Two small gear motors turn the oil valves of a prosthetic knee. Your plate holds them square under the damper's cylinder. Datum: cylinder axis, x forward; heights are from the cylinder's flat underside.

- Motor axes: x = -24.7, y = ±14.25. Each motor has a 4 mm boss and two M1.6 threads, 4.5 mm before and behind its axis.
- The valve spools hang 4 mm below the underside and turn on your plate there, on feet 5.4 mm across. Their collars, 9 mm across, end 0.3 mm higher and must turn freely. An M2 set screw in each is tightened from in front, with the key 11° outward to pass the neck.
- Dowels of 2 mm: x = -32.7, y = ±9.5.
- A 17 mm threaded tube passes at x = -26.5, y = 0; its collar clamps the plate from below.
- The cylinder's neck has a radius of 15.5 mm.
- A 2 mm lead from each motor leaves forward near y = ±16.5, with its plugs already on.

Stay within y = ±22.5. Stall torque is 0.12 N m a motor. A cup seals on its underside. 1,500 a year.

What sets the thickness is the stack: 4 mm of room for the spools' collars, plus a 3.5 mm web that carries the motors, makes 7.5 mm. The M1.6 heads are sunk 1.8 mm into that web and clamp the 1.7 mm left under them.

Motors and spools must share an axis, so everything that places them is cut from one side in one holding: 4.03 mm pilots for the bosses and 2.03 mm holes for the dowels. The plate is milled in 6061-T6, which suits many small features at this volume.

Each pocket is 14 mm long, which leaves both screw heads, 9 mm apart, open to a driver. Since the leads have their plugs on, they can't be threaded through holes. Two 4 mm slots run out to the front edge instead. Above the web they continue back to the pockets, and let a key reach the set screws. The front is hollowed to a radius of 15.8 mm round the neck.

The part in build123d (millimetres):

```python
"""Motor plate. x and y are as in the brief; z = 0 is the plate's underside, and its top, at z = 7.5, lies against the cylinder."""

import math
from build123d import *

NECK_R = 15.5
BLOCK_W = 21.3
VALVE_R = 28.5
VALVE_ANGLE = 30
WAY_ANGLE = 15
RESERVOIR_X = -26.5
RESERVOIR_THREAD = 17
MOTOR_PLATE, PLATE_WEB, PLATE_POCKET, PLATE_DOWEL, MOTOR_SCREWS = 7.5, 3.5, (14, 10.4), (-32.7, 9.5), 9
CUP_ENDS = (-37.2, -8.5)
CUP_CORNERS = (6, 2)
SLOT_X = -15.6
SLOT_Y = 16.5
SLOT_W = 4


def polar(r, angle):
    return r * math.cos(math.radians(angle)), r * math.sin(math.radians(angle))


def valve_place(name):
    """On a valve's axis, at z = 0; x points out along its oil way, a drilling in the cylinder."""
    side = VALVES[name]
    return Pos(*polar(VALVE_R, 180 - side * VALVE_ANGLE), 0) * Rot(0, 0, 180 - side * WAY_ANGLE)


VALVES = {"flexion": -1, "extension": 1}  # the side that each lies on


def on_way(name, out, z):
    """A point of a valve's oil way, so far out from the valve's axis."""
    return (valve_place(name) * Pos(out, 0, z)).position


def plate_dowels():
    return [(PLATE_DOWEL[0], side * PLATE_DOWEL[1]) for side in VALVES.values()]


TUBE_R = RESERVOIR_THREAD / 2


def cup_outline(less=0):
    """Plan of the plate and of the cup under it, which reach forward on both sides of the neck."""
    with BuildSketch() as plan:
        with Locations((CUP_ENDS[0] + less, 0)):
            Rectangle(CUP_ENDS[1] - CUP_ENDS[0] - 2 * less, 2 * (BLOCK_W - less), align=(Align.MIN, Align.CENTER))
        Circle(NECK_R + 0.3 + less, mode=Mode.SUBTRACT)
        for end, corner in zip((0, -1), CUP_CORNERS):
            fillet(plan.vertices().group_by(Axis.X)[end], corner - less)
    return plan.sketch


def valve_centres():
    return [tuple(on_way(name, 0, 0))[:2] for name in VALVES]


def motor_screw_places():
    return [(x + way * MOTOR_SCREWS / 2, y) for x, y in valve_centres() for way in (-1, 1)]


def lead_slots(start):
    return [Pos(start / 2, side * SLOT_Y) * SlotCenterToCenter(-start, SLOT_W) for side in VALVES.values()]


through, over_web = lead_slots(SLOT_X), lead_slots(valve_centres()[0][0])
with BuildPart() as plate:
    with BuildSketch():
        add(cup_outline())
        add(through, mode=Mode.SUBTRACT)
        with Locations((RESERVOIR_X, 0)):
            Circle(TUBE_R + 0.05, mode=Mode.SUBTRACT)
        with Locations(*valve_centres()):
            Circle(4.03 / 2, mode=Mode.SUBTRACT)  # pilots for the motors' bosses
        with Locations(*plate_dowels()):
            Circle(2.03 / 2, mode=Mode.SUBTRACT)
    extrude(amount=MOTOR_PLATE)
    with BuildSketch(Plane.XY.offset(PLATE_WEB)):  # room for the spools' collars
        with Locations(*valve_centres()):
            SlotOverall(*PLATE_POCKET)
        SlotCenterPoint((valve_centres()[0][0], 0), valve_centres()[0], 8)
        add(over_web)
    extrude(amount=MOTOR_PLATE, mode=Mode.SUBTRACT)
    with Locations(*[(x, y, PLATE_WEB) for x, y in motor_screw_places()]):
        CounterBoreHole(0.9, 1.65, 1.8, depth=PLATE_WEB)

result = plate.part
```
